Each rotor of a 44 g toy quadcopter needs a holder for its motor that is also the leg. Datum: rotor axis, floor z=0; millimetres.

- Motor: can 7.0 across, 16 long, top at z=23.1, bottom rim 0.5 wide. Two 0.6 leads leave its bottom at x=±1.4, x toward the arm.
- Frame: three spokes 120° apart, one toward the arm, 2.7 wide, undersides at z=21.1, starting at radius 3.6. They meet in a cap over the motor, underside at z=23.6. Each has a groove 1.3 wide below. Webs cross the two outer grooves at radii 8.6 and 15. The arm-side groove takes the leads to radius 22; keep them above z=21.9.
- Midway between spokes hang three spring loops: inner face at radius 4.52, flaring to 4.6; eye 1.9 wide; sill top z=20.6.
- Loads: 52 N down through the motor when its propeller is pressed on; 2.5 mN·m of torque; 0.65 J in a fall.
- The motor must stay replaceable. 200,000 a year.

A leg that may take a whole fall wants a tough plastic, and 200,000 a year want a mould: PP, injection moulded.

The body is a tube, 9 mm across at the top. Three straight ribs at 6.9 mm grip the 7.0 mm can, so the rest of the bore need not be exact. Four ribs under the can's rim take the propeller's push and leave the leads' side free. They bear on 4 x 0.9 x 0.5 = 1.8 mm², 29 MPa at 52 N, which is close to PP's yield; the grip ribs' friction has to help.

Three fins reach out under the spokes to steady the pod. The one toward the arm is hollow and leads the wires up; its long key closes the groove to radius 22. Keys 0.06 mm wider than the grooves remove play.

Barbs at radius 4.9 catch the loops by 0.3 mm. They sit 0.04 mm below the sills' tops, so the fins stay pressed to the spokes. Windows open at the foot can be moulded without slides.

CAD program (build123d, mm):

```python
"""Motor pod."""

import math
from functools import cache
from build123d import *

SEAM = 24.5  # mid-height of the guard ring at the spokes' outer ends
WALL = 0.7
DRAFT = 1
RIB_DRAFT = 0.6
LEAD_IN = 0.3
RING_H = 6.8
RING_BOTTOM = SEAM - RING_H / 2
SPOKE_W = 2.7
GROOVE_W = SPOKE_W - 2 * WALL
CAP_UNDER = 23.6
CATCH_Z = 20.6
CAP_PLAY = 0.5  # over the can, which some makers build 16.5 long
POD_R, POD_FOOT_R, POD_FLOOR = 4.5, 4.25, 0.8
POD_BORE, POD_BORE_DRAFT = 7.02, 0.5  # at its floor; the bore itself clears the can
SEAT_D, GRIP_ANGLE, GRIP_TOP = 6.9, 14, 20.5  # three straight ribs are the press fit for a 7 mm coreless motor's can
STAND_R, STAND_T, STAND_ANGLE = 2.4, 0.9, 22  # four ribs under the can take the push on a propeller, and leave the leads' side free
FIN_BLEND, FIN_HEEL = 0.6, 1.5
SOLE_R = 3.9
BARB_R, BARB_H, BARB_W = 4.9, 1.9, 1.6
BARB_PULL = 0.04  # the square barbs catch only when the spokes are sprung this far, which keeps the fins tight to them
BARB_Z = CATCH_Z - BARB_PULL
ROOT_PLAY = 0.15  # under the spokes' roots, so that the pod can be pressed past its catches
KEY_H, KEY_TIGHT = 0.7, 0.06  # a key on each fin is pressed into its spoke's groove
FIN_KEY, DUCT_KEY = (10.3, 13.3), (12.6, 22)  # from, to; the inner key covers the leads as far as the ring
WINDOW_W, WINDOW_TOP = 3.6, 12  # open at the foot
FIN_FOOT, FIN_KNEE, FIN_BEND, FIN_WRIST, FIN_TIP = (6.9, 2.5), (7.2, 14), (8.8, 18), (12.3, 19.9), (16, 20.4)  # radius, height
FIN_T, DUCT_T, DUCT_WALL = 0.75, 2.45, 0.75  # at the foot; the inner fin is a duct for the leads
MOTOR_L = 16
MOTOR_TOP = CAP_UNDER - CAP_PLAY
MOTOR_BOTTOM = MOTOR_TOP - MOTOR_L
UP = (Align.CENTER, Align.CENTER, Align.MIN)


def slope(degrees):
    return math.tan(math.radians(degrees))


def turned(profile, angle=360):
    """The (radius, height) profile turned about z, evenly to both sides of +x."""
    with BuildPart() as part:
        with BuildSketch(Plane.XZ.rotated((0, 0, -angle / 2 if angle < 360 else 45))):
            Polygon(*profile, align=None)
        revolve(axis=Axis.Z, revolution_arc=angle)
    return part.part


def blade_of_draft(thick, z0, z1, reach=40):
    """A wall along x, this thick at z0, that grows with a rib's draft toward z1."""
    root = thick / 2 + abs(z1 - z0) * slope(RIB_DRAFT)
    with BuildPart() as wall:
        with BuildSketch(Plane.YZ):
            Polygon((-thick / 2, z0), (thick / 2, z0), (root, z1), (-root, z1), align=None)
        extrude(amount=reach, both=True)
    return wall.part


def rib(profile, thick, tip, root):
    """A drafted rib with this (x, z) profile, thinnest at the height of its tip."""
    with BuildPart() as part:
        with BuildSketch(Plane.XZ):
            Polygon(*profile, align=None)
        extrude(amount=thick + 1, both=True)
        add(blade_of_draft(thick, tip, root), mode=Mode.INTERSECT)
    return part.part


def fin_sweep(inset=0):
    """What the fins' edge, with its gusset under the spoke, sweeps round the pod."""
    foot, knee = (FIN_FOOT[0] - inset, FIN_FOOT[1] + inset), (FIN_KNEE[0] - inset, FIN_KNEE[1])
    bend, wrist = (FIN_BEND[0] - 0.8 * inset, FIN_BEND[1] + 0.6 * inset), (FIN_WRIST[0] - 0.3 * inset, FIN_WRIST[1] + inset)
    tip = [(wrist[0], RING_BOTTOM)] if inset else [FIN_TIP, (FIN_TIP[0], RING_BOTTOM)]
    sole = [(0, foot[1])] if inset else [(0, 0), (SOLE_R, 0)]
    with BuildPart() as part:
        with BuildSketch(Plane.XZ.rotated((0, 0, 60))) as side:
            with BuildLine():
                Polyline(wrist, *tip, (0, RING_BOTTOM), *sole, foot, knee)
                ThreePointArc(knee, bend, wrist)
            make_face()
            fillet(side.vertices().sort_by_distance(foot)[0], FIN_HEEL - inset)
        revolve(axis=Axis.Z)
    return part.part


def fin_plate(thick):
    end = FIN_TIP[0] + 1
    return rib([(1, 0), (end, 0), (end, RING_BOTTOM), (1, RING_BOTTOM)], thick, 0, RING_BOTTOM)


def duct():
    return fin_plate(DUCT_T - 2 * DUCT_WALL) & fin_sweep(DUCT_WALL)


def pod_bore():
    mouth = POD_BORE / 2 + (MOTOR_TOP - POD_FLOOR) * slope(POD_BORE_DRAFT)
    with BuildPart() as bore:
        add(turned([(0, POD_FLOOR), (POD_BORE / 2, POD_FLOOR), (mouth, MOTOR_TOP - LEAD_IN), (mouth + 0.12, MOTOR_TOP), (0, MOTOR_TOP)]))
        with PolarLocations(0, 3, 60):
            add(turned([(SEAT_D / 2, 0), (POD_R, 0), (POD_R, GRIP_TOP + 2), (SEAT_D / 2, GRIP_TOP)], GRIP_ANGLE), mode=Mode.SUBTRACT)
    return bore.part


def pod_window():
    with BuildPart() as window:
        with BuildSketch(Plane.YZ):
            Trapezoid(WINDOW_W + 0.4, WINDOW_TOP, 90 - DRAFT, align=(Align.CENTER, Align.MIN))
        extrude(amount=POD_R + 1)
        Cone(SEAT_D / 2 - 0.15, SEAT_D / 2 - 0.03, WINDOW_TOP, align=UP, mode=Mode.SUBTRACT)
    return window.part


def pod_slots():
    with BuildPart() as slots:
        with PolarLocations(0, 3), Locations((POD_R, 0, RING_BOTTOM - ROOT_PLAY)):
            Box(POD_R, SPOKE_W + 0.2, RING_H, align=UP)
    return slots.part


def fin_key(start, end):
    half, straight = (GROOVE_W + KEY_TIGHT) / 2, RING_BOTTOM + KEY_H - 0.25
    flank = [(half, RING_BOTTOM), (half - 0.02, straight), (half - 0.2, RING_BOTTOM + KEY_H)]
    with BuildPart() as key:
        with BuildSketch(Plane.YZ.offset(start)):
            Polygon(*flank, *[(-y, z) for y, z in flank[::-1]], align=None)
        extrude(amount=end - start)
    return key.part


def barb():
    root = POD_R - 0.25
    with BuildPart() as part:
        with BuildSketch(Plane.XZ):
            Polygon((root, BARB_Z), (BARB_R, BARB_Z), (BARB_R, BARB_Z + 0.45), (root, BARB_Z + BARB_H), align=None)
        extrude(amount=BARB_W / 2, both=True)
    return part.part


@cache
def make_motor_pod():
    with BuildPart() as pod:
        Cone(POD_FOOT_R, POD_R, RING_BOTTOM, align=UP, rotation=(0, 0, 45))
        add(fin_plate(DUCT_T))
        with Locations(Rot(0, 0, 120), Rot(0, 0, 240)):
            add(fin_plate(FIN_T))
        fillet([e for e in pod.faces().filter_by(GeomType.CONE).edges() if e.geom_type not in (GeomType.LINE, GeomType.CIRCLE)], FIN_BLEND)
        add(fin_sweep(), mode=Mode.INTERSECT)
        add(turned([(0, RING_BOTTOM), (POD_R - 0.02, RING_BOTTOM), (POD_R - 0.06, MOTOR_TOP), (0, MOTOR_TOP)]))  # three tongues, once it is slotted
        add([pod_bore(), duct()], mode=Mode.SUBTRACT)
        with Locations(Rot(0, 0, 120), Rot(0, 0, 240)):
            add(fin_key(*FIN_KEY))
            with Locations(Rot(0, 0, -STAND_ANGLE), Rot(0, 0, STAND_ANGLE)):
                wall = (POD_BORE + WALL) / 2
                add(rib([(STAND_R, POD_FLOOR / 2), (wall, POD_FLOOR / 2), (wall, MOTOR_BOTTOM), (STAND_R + 0.1, MOTOR_BOTTOM)], STAND_T, MOTOR_BOTTOM, 0))
        add(fin_key(*DUCT_KEY))
        add(pod_slots(), mode=Mode.SUBTRACT)
        with PolarLocations(0, 3, 60):
            add(pod_window(), mode=Mode.SUBTRACT)
            add(barb())
    return pod.part


result = make_motor_pod()
```
